- Forms the upright rim of a roof opening, so that water on the tray around it can't run in.
- Inside, 360 x 450 mm must stay clear for a lift that passes with 6 mm to spare.
- It stands on a flat 2 mm painted steel tray with the same opening.
- A brush seal, 8 mm wide, lies along the top; its underside is 28 mm above the tray.
- From the opening's centre, the deck above drips at ±196 mm and ±240 mm. The rim must stay inside those lines.
- Load: only the brush's drag.
- Rain, dirt, frost.
- 40 rims a year.

A rim folded from one strip would need at least three bends and would close on itself in the press brake. Two equal L-shaped pieces need one bend each; the second is simply turned by half a turn.

Each is a 28 mm high strip of 2 mm S235 with legs of 360 and 450 mm. The sheet lies outside those lines, so the clear opening keeps its full size. Its outer face, at 182 and 227 mm, stays 13 to 14 mm inside the deck's drip line.

At the two open corners the legs meet inner edge to inner edge. That leaves an outside groove which a weld fills from the wet side. The pieces are welded tight to the tray and powder coated with it. The 2 mm top edge carries the brush near the middle of its width.

CAD program (FreeCAD, mm):

```python
"""Curb. Two sides of the opening; two of them, turned about, close it."""

import FreeCAD as App
import Part
from FreeCAD import Vector

SKIN = 2
ROOF_X = 180
ROOF_Y = 225
LID_SEAL_T = 8
Z_JOIST = 2109
Z_TRAY = 2087
STAGE_GAP = 16

CURB_TOP = Z_JOIST + STAGE_GAP - LID_SEAL_T

# The bend has inside radius SKIN
bend = Vector(ROOF_X - SKIN, -ROOF_Y + SKIN, 0)
inner = Part.makeCircle(SKIN, bend, Vector(0, 0, 1), 270, 360)
outer = Part.makeCircle(2 * SKIN, bend, Vector(0, 0, 1), 270, 360)

inside = [
    Part.makeLine(Vector(-ROOF_X, -ROOF_Y, 0), Vector(bend.x, -ROOF_Y, 0)),
    inner,
    Part.makeLine(Vector(ROOF_X, bend.y, 0), Vector(ROOF_X, ROOF_Y, 0)),
]
end_y = Part.makeLine(Vector(ROOF_X, ROOF_Y, 0), Vector(ROOF_X + SKIN, ROOF_Y, 0))
outside = [
    Part.makeLine(Vector(ROOF_X + SKIN, ROOF_Y, 0), Vector(ROOF_X + SKIN, bend.y, 0)),
    outer,
    Part.makeLine(Vector(bend.x, -ROOF_Y - SKIN, 0), Vector(-ROOF_X, -ROOF_Y - SKIN, 0)),
]
end_x = Part.makeLine(Vector(-ROOF_X, -ROOF_Y - SKIN, 0), Vector(-ROOF_X, -ROOF_Y, 0))

profile = Part.Face(Part.Wire(inside + [end_y] + outside + [end_x]))

result = profile.extrude(Vector(0, 0, CURB_TOP - Z_TRAY - SKIN))
Part.show(result)
```
